- Root of a drone's removable arm: plugs into the body and takes all the arm's bending.
- Datum: the body socket's flange face; z outward, mm.
- Socket: 22 bore from its mouth at z = 11. An insulator's flange closes it at z = -19, and the insulator's 15.4 nose stands out from there to z = -8. A 3 mm key pin on top, at z = -6, reaches in to radius 9.6.
- Union nut: bore 22.4; its lip pulls inward at z = 13.5. A lock ring, bore 22.1, sits behind it at z = 16.7 to 22.7, with an M2.5 screw on top at z = 19.7.
- Arm tube: 22 outside, 20 inside, starts at z = 32. A 2 mm pin underneath at z = 42 sets its angle.
- Inside: an insulator of 15.8 diameter, z = -7.5 to 31, bedded in silicone sealant and located by three M2.5 screws at z = 27, one on top.
- Rain must not reach the contacts.
- Motor thrust: 36 N upward at z = 364.
- Plugged and unplugged often, by hand.
- Yearly need: 180.

Bending governs this part. I turn it from 7075-T6, with a 16 mm bore right through for the insulator and leads. The pilot is 29.5 mm long and 21.91 mm in diameter. Hard anodising on both parts takes 0.05 mm of the play and leaves 0.04 mm, which still slides by hand.

A 28 mm shoulder, 2.5 mm thick, fills the space between the socket's mouth and the nut's lip. Beyond it, a 40 mm sleeve of 19.8 mm diameter leaves a 0.1 mm glue gap inside the tube.

A milled keyway, 3.1 mm wide with a flared mouth, finds the key. It ends 7 mm short of the O-ring groove, so it can't leak past the seal. The groove leaves the thinnest wall, 1.8 mm. Even with the full moment there, 36 x 359 / 411 = 31 MPa, which is low for this alloy. Cross holes take the pin and the screws. They open into the bore outside the O-ring, so each must be closed against rain: the lock ring's hole by the sealant round the insulator, the insulator's three screws by threadlocker, and the pin by glue.

CAD program (CadQuery, mm):

```python
"""Spigot."""

import math
import cadquery as cq


def sin(angle):
    return math.sin(math.radians(angle))


def cos(angle):
    return math.cos(math.radians(angle))


CHAMFER = 0.5
NOSE_L = 11
PILOT_D = 22
PILOT_PLAY = 0.09
PILOT_L = 29.5
CONTACT_D = 16
KEYWAY_W, KEYWAY_END, KEYWAY_LEAD = 3.1, -5.5, 1
GROOVE_D = 19.6
GROOVE_W = 2.1
GROOVE_Z = 3
SHOULDER_D, SHOULDER_T = 28, 2.5
SLEEVE_END, BOND_L, GLUE_GAP = 32, 40, 0.1
SLEEVE_SCREW, SLEEVE_SCREW_Z, SLEEVE_SCREW_ANGLES = 2.5, 27, (90, 210, 330)
NUT_LIP = 2
NUT_END = NOSE_L + SHOULDER_T + NUT_LIP
RING_L = 6
RING_GAP = 1.2
RING_PIN_HOLE = 2.6
RING_Z = NUT_END + RING_GAP
TUBE_D = 22
TUBE_WALL = 1
TUBE_PIN_HOLE = 2.05
TUBE_PIN_Z = 10
C = CHAMFER
PILOT, PILOT_END, BOND_D = PILOT_D - PILOT_PLAY, NOSE_L - PILOT_L, TUBE_D - 2 * TUBE_WALL - 2 * GLUE_GAP
SPIGOT_PILOT = [(PILOT - 2, PILOT_END), (PILOT, PILOT_END + 1), (PILOT, NOSE_L), (SHOULDER_D, NOSE_L)]
SPIGOT_SLEEVE = [(BOND_D - 2 * C, SLEEVE_END + BOND_L), (BOND_D, SLEEVE_END + BOND_L - C), (BOND_D, SLEEVE_END), (TUBE_D, SLEEVE_END),
                 (TUBE_D, NOSE_L + SHOULDER_T), (SHOULDER_D, NOSE_L + SHOULDER_T)]


def section(*points):
    """Half the section of a round piece, from (diameter, z) points."""
    return cq.Workplane("XZ").polyline([(d / 2, z) for d, z in points]).close()


spigot = section(
    *SPIGOT_PILOT, *SPIGOT_SLEEVE[::-1], (CONTACT_D, SLEEVE_END + BOND_L), (CONTACT_D, PILOT_END)
).revolve(360, (0, 0, 0), (0, 1, 0))

groove = section(
    (GROOVE_D, GROOVE_Z), (SHOULDER_D, GROOVE_Z), (SHOULDER_D, GROOVE_Z + GROOVE_W), (GROOVE_D, GROOVE_Z + GROOVE_W)
).revolve(360, (0, 0, 0), (0, 1, 0))
spigot = spigot.cut(groove)

keyway = (
    cq.Workplane("XZ", origin=(0, 0, PILOT_END))
    .slot2D(2 * (KEYWAY_END - PILOT_END) + KEYWAY_W, KEYWAY_W, 90)
    .extrude(-PILOT_D)
)
keyway_lead = (
    cq.Workplane("XZ", origin=(0, 0, PILOT_END))
    .polyline([
        (-KEYWAY_W / 2 - KEYWAY_LEAD, 0),
        (KEYWAY_W / 2 + KEYWAY_LEAD, 0),
        (KEYWAY_W / 2, KEYWAY_LEAD),
        (-KEYWAY_W / 2, KEYWAY_LEAD),
    ])
    .close()
    .extrude(-PILOT_D)
)
spigot = spigot.cut(keyway).cut(keyway_lead)

for d, z, angle in [(TUBE_PIN_HOLE, SLEEVE_END + TUBE_PIN_Z, 270), (RING_PIN_HOLE, RING_Z + RING_L / 2, 90), *[(SLEEVE_SCREW, SLEEVE_SCREW_Z, a) for a in SLEEVE_SCREW_ANGLES]]:
    plane = cq.Plane(origin=(0, 0, z), xDir=(0, 0, 1), normal=(cos(angle), sin(angle), 0))
    spigot = spigot.cut(cq.Workplane(plane).circle(d / 2).extrude(SHOULDER_D))

result = spigot
```
